Two side plates of a robot's upper arm must be held parallel, 58 mm apart, at a point between a motor and a stack of circuit boards. Each plate offers two countersunk M4 holes, 20 mm apart across the arm and centred on its middle line. From the line of those holes there is 14 mm of room toward the motor and 21 mm toward the boards; a cable bundle needs the space more than 25 mm above the middle, and three motor leads of up to 4 mm have to cross this place near mid-height, close to one plate. Larger pieces at the arm's ends carry its torque, so this one takes mainly the clamp of its screws. We need 30 a year.

The length is what matters: 58 mm between two square ends. I mill the bar from 6061-T6 flat, 10 x 32 mm in section, and tap two M4 holes in each end. Two screws per end also stop it from turning.

A solid bar would block the motor leads. A slot 50 mm long and 13 mm wide goes through its 10 mm thickness and leaves 4 mm of solid metal at each end. The slot reaches close to both plates, so the leads can pass beside one of them.

The slot's width follows from the threads. They stand 10 mm from the middle, which leaves 1.5 mm between thread and slot and 4 mm on the outside. A 9.5 mm thread depth leaves room for two diameters of M4 grip.

CAD program (OpenSCAD, mm):

```openscad
// Spacer bar.

$fn = 96;

PITCH = [[2, 0.4], [2.5, 0.45], [3, 0.5], [4, 0.7], [5, 0.8], [6, 1], [8, 1.25]];
ARM_IN = 29;
BAR = [10, 32];
BAR_SCREWS = 20;
BAR_WAY = [50, 13];
eps = 0.01;

module drilled(d, depth) {
    translate([0, 0, -depth])
        cylinder(d = d, h = depth + eps);
}

// A blind thread, with its tap drill three pitches deeper.
module tapped(m, depth) {
    pitch = lookup(m, PITCH);
    drilled(m, depth);
    drilled(m - pitch, depth + 3 * pitch);
}

module pair(pitch) {
    for (y = [-pitch / 2, pitch / 2])
        translate([0, y, 0])
            children();
}

module slot(length, width) {
    hull()
        for (x = [-1, 1])
            translate([x * (length - width) / 2, 0])
                circle(d = width);
}

difference() {
    cube([BAR[0], BAR[1], 2 * ARM_IN], center = true);

    for (turn = [0, 180])
        rotate([turn, 0, 0])
            translate([0, 0, ARM_IN])
                pair(BAR_SCREWS)
                    tapped(4, 9.5);

    rotate([90, 0, 90])
        linear_extrude(height = 2 * BAR[0], center = true)
            rotate(90)
                slot(BAR_WAY[0], BAR_WAY[1]);
}
```
